This body closes the right of a steaming cavity and houses the controls beside it. Datum: machine's lower front left corner; x right, y back, z up, mm. Cavity face x 414, y 0–379; floor top z 1; roof top z 84; outer covers at x 532, z 154.

Front, centred on x 476.5: lamp 6 at z 120; display 52×19 at 100; four 13 keys, pitch 17, at 76.5; switch cut-outs 19.2×13 at 46, 28.5×22 at 22; board posts 4.2 at x ±24, z 61 and 142.

Rear (x, z): relay 45×60 at (461, 81), its sink's M4 screws 38 above and below; bushes 10 at (436, 135), 20 at (442, 19), 12.7 at (517, 27); M3 strip nuts at (485, 17), (485, 27).

Cavity grommets, 16 (y, z): (44, 108), (88, 98), (359, 100). Cover screws, M4: (18.5, 141), (365, 141). Steam, splashes; 1,500 yearly.

One sheet can be the cavity's wall, the control panel and the rear wall, so I fold all three from 1 mm 304. That leaves no seam at the corners facing the cook and the wall. At 1,500 a year the holes are turret punched and the bends made on a press brake.

The panel steps back 10 mm through a 45° bend, which shelters keys and switches from knocks. At the right, both ends turn in as returns, ending at y 28 and y 355. They stiffen the open side and give the cover's M4 weld nuts a seat.

The cavity wall ends in a 15 mm foot that points toward the controls. It can be welded to the floor without a ledge in the cavity.

The relay's window is 47 x 62 mm, 1 mm clear all round, so the relay lies directly on its heat sink outside. Key openings are 13.6 mm, 0.3 mm clear a side, so the keys do not rub.

CAD program (FreeCAD, mm):

```python
"""Control box. The cavity's right wall, folded on into the recessed panel and the rear wall of the controls."""

import math

import FreeCAD as App
import Part
from FreeCAD import Vector

W, D, H = 533, 379, 155
T, R = 1, 1  # stainless sheet, inside bend radius
M, B = T / 2, R + T  # to the middle of the sheet; reach of a square bend
RIGHT = 414
CY = D / 2
ROOF = 84
LAP = 15
RETURNS_Y = (28, D - 24)  # where the control box's two returns end; the floor's right flange is butt welded between them
WELD_NUTS = {3: (7.5, 3, 4.5, 0.55), 4: (9, 3.5, 6, 0.65)}  # DIN 929: across flats, height, pilot and its length
CLEAR4 = 4.5  # clearance hole, M4
ACCESS_SCREWS = [(18.5, 141), (D - 14, 141), (CY, 9)]  # y, z
RECESS = 10
RECESS_X = 430
PANEL_X = 476.5
LAMP_Z, DISPLAY_Z, KEY_Z, BUTTON_Z, ROCKER_Z = 120, 100, 76.5, 46, 22
DISPLAY, KEY, KEY_PITCH, LAMP_D = (52, 19), 13, 17, 6
BUTTON_CUT = (19.2, 13)
ROCKER_CUT = (28.5, 22)
BOARD_HOLES = [(x, z) for x in (-24, 24) for z in (61, 142)]
INLET_Z = 24
RELAY_X = 461
RELAY_Z = 81
LIMIT_AT, GLAND_AT, STRIP_AT, FUSE_AT = (436, 135), (442, 19), (485, 22), (517, 27)  # x, z on the rear wall
SINK_PITCH = 76
HOSE_Y = 44
GROMMETS, GROMMET_HOLE = [(HOSE_Y, ROOF + INLET_Z), (88, 98), (359, 100)], 16  # y, z

X_AXIS, Y_AXIS = Vector(1, 0, 0), Vector(0, 1, 0)


def block(x, y, z):
    return Part.makeBox(x[1] - x[0], y[1] - y[0], z[1] - z[0], Vector(x[0], y[0], z[0]))


def prism(points, direction):
    return Part.Face(Part.makePolygon(points + points[:1])).extrude(direction)


def fillet_at(shape, radius, points):
    """Fillet the edges that have their middles at the points."""
    edges = [e for e in shape.Edges if any(e.CenterOfMass.distanceToPoint(p) < 0.001 for p in points)]
    return shape.makeFillet(radius, edges).Solids[0]


def pierce(axis, points, d):
    """Cutters for round holes through a sheet whose middle holds the points."""
    return [Part.makeCylinder(d / 2, 4 * T, p - axis * (2 * T), axis) for p in points]


def window(x, y, z, size, radius=0):
    """Cutter for a rectangular opening through a sheet whose middle lies at y."""
    w, h = size
    cutter = block((x - w / 2, x + w / 2), (y - 2 * T, y + 2 * T), (z - h / 2, z + h / 2))
    if radius:
        corners = [e for e in cutter.Edges if abs(e.tangentAt(e.FirstParameter).y) > 0.9]
        cutter = cutter.makeFillet(radius, corners)
    return cutter


def panel_openings(y):
    openings = [window(PANEL_X, y, DISPLAY_Z, DISPLAY, 3)]
    for i in (-1.5, -0.5, 0.5, 1.5):
        openings.append(window(PANEL_X + i * KEY_PITCH, y, KEY_Z, (KEY + 0.6, KEY + 0.6), 3))
    openings += pierce(Y_AXIS, [Vector(PANEL_X, y, LAMP_Z)], LAMP_D)
    openings.append(window(PANEL_X, y, BUTTON_Z, BUTTON_CUT))
    openings.append(window(PANEL_X, y, ROCKER_Z, ROCKER_CUT))
    return openings


STRIP_SCREWS = [(STRIP_AT[0], STRIP_AT[1] + s * 5) for s in (-1, 1)]

x, side, panel = RIGHT + M, W - T - M, RECESS + M
slope_x = RECESS_X - M + M * math.sqrt(2)  # where the outside of the sloping wall meets the front

# The walls, folded from one sheet and open between the two returns
corners = [
    (RIGHT, 0),
    (slope_x, 0),
    (slope_x + RECESS, RECESS),
    (W - T, RECESS),
    (W - T, D),
    (RIGHT, D),
]
box = prism([Vector(px, py, 0) for px, py in corners], Vector(0, 0, H - T))
bends = [Vector(px, py, (H - T) / 2) for px, py in corners]
inward = bends.pop(2)
box = fillet_at(box, R + T, bends)
box = fillet_at(box, R, [inward])
ends = [f for f in box.Faces if abs(f.normalAt(0, 0).z) > 0.9]
box = box.makeThickness(ends, -T, 0.0001)
box = box.cut([
    block((side - T, side + T), RETURNS_Y, (-T, H)),
    block((RIGHT, RIGHT + B), (0, D), (0, T + B)),
])

# The flange along the foot of the cavity's wall
profile = [
    (RIGHT, LAP),
    (RIGHT, T),
    (x + LAP, T),
    (x + LAP, 2 * T),
    (RIGHT + T, 2 * T),
    (RIGHT + T, LAP),
]
flange = prism([Vector(px, T + B, pz) for px, pz in profile], Vector(0, D - 2 * (T + B), 0))
flange = fillet_at(flange, R + T, [Vector(RIGHT, CY, T)])
flange = fillet_at(flange, R, [Vector(RIGHT + T, CY, 2 * T)])
box = box.fuse(flange)  # its corner reliefs are welded shut

cutters = panel_openings(panel)
cutters += pierce(Y_AXIS, [Vector(PANEL_X + px, panel, pz) for px, pz in BOARD_HOLES], 4.2)
cutters += pierce(X_AXIS, [Vector(x, py, pz) for py, pz in GROMMETS], GROMMET_HOLE)
cutters.append(block((RELAY_X - 23.5, RELAY_X + 23.5), (D - T, D), (RELAY_Z - 31, RELAY_Z + 31)))  # relay window

rear = D - M
sink_screws = [Vector(RELAY_X, rear, RELAY_Z + s * SINK_PITCH / 2) for s in (-1, 1)]
cutters += pierce(Y_AXIS, sink_screws, CLEAR4)
for at, d in ((LIMIT_AT, 10.2), (GLAND_AT, 20.2), (FUSE_AT, 12.9)):
    cutters += pierce(Y_AXIS, [Vector(at[0], rear, at[1])], d)

# Pilot holes of the weld nuts
cutters += pierce(X_AXIS, [Vector(side, py, pz) for py, pz in ACCESS_SCREWS[:2]], WELD_NUTS[4][2] + 0.1)
cutters += pierce(Y_AXIS, [Vector(px, rear, pz) for px, pz in STRIP_SCREWS], WELD_NUTS[3][2] + 0.1)

result = box.cut(cutters).removeSplitter()
Part.show(result)
```
